- One of two parallel rails that carry a 215 kg belt-driven blower on a concrete floor. Their centrelines are 310 apart.
- Datum: midway between the two bolts of the blower's foot on this rail, x toward the pulley.
- Foot: one flat sole with two M12 bolts from above, at x = ±102. The underside cannot be reached once the base is down.
- Two cross members, 60 wide and 40 high, are welded to the rail's inner side with their centres at x = -195 and x = 280. They take the floor anchors.
- Belt pull: 3000 N level, 275 above the soles and 341.5 from the datum. It presses one rail down with about 3.7 kN, lifts the other with about 1.6 kN, and pushes sideways with up to 3.3 kN at a bolt.
- Damp room; hands touch the ends.
- 800 rails a year.

Two bolt holes and a straight length need no special section, so the rail is sawn from S235 channel, 60 × 40 × 5, which welds readily. It lies on its legs with the back up. That gives the foot a flat seat and leaves a 50 mm wide space below for a weld nut, so the foot bolts tighten from above.

The 40 mm height matches the cross members, so all the pieces stand on the floor together. The rail runs from x = -225 to 310, which brings its ends flush with the outer edges of both cross members.

The two holes are 13.5 mm, clearance for M12. The legs bear on the floor along the whole length, so the 3.7 kN does not have to be carried as a beam. The sawn ends stay open, and their edges are broken by 0.4 mm.

CAD program (CadQuery, mm):

```python
"""Base rail. Its sawn ends stay open; their edges are broken by hand, when the welds are dressed."""

import cadquery as cq

EDGE_BREAK = 0.4
FOOT_BOLT_X = 102
M12_CLEAR = 13.5
CHANNEL_W, CHANNEL_H, CHANNEL_T = 60, 40, 5
RAIL_FROM, RAIL_TO = -225, 310


def pair(x, y):
    return [(-x, y), (x, y)]


def channel(start, end, holes):
    """Channel along x with its back on z = 0 and its legs down."""
    return (
        cq.Workplane("YZ", origin=(start, 0, 0))
        .center(0, -CHANNEL_H / 2)
        .rect(CHANNEL_W, CHANNEL_H)
        .extrude(end - start)
        .center(0, -CHANNEL_T)
        .rect(CHANNEL_W - 2 * CHANNEL_T, CHANNEL_H)
        .cutBlind(end - start)
        .faces(">Z")
        .workplane(origin=(0, 0, 0))
        .pushPoints(holes)
        .hole(M12_CLEAR, CHANNEL_T)
    )


rail = channel(RAIL_FROM, RAIL_TO, pair(FOOT_BOLT_X, 0))
rail = rail.faces("<X or >X").edges().chamfer(EDGE_BREAK)

result = rail
```
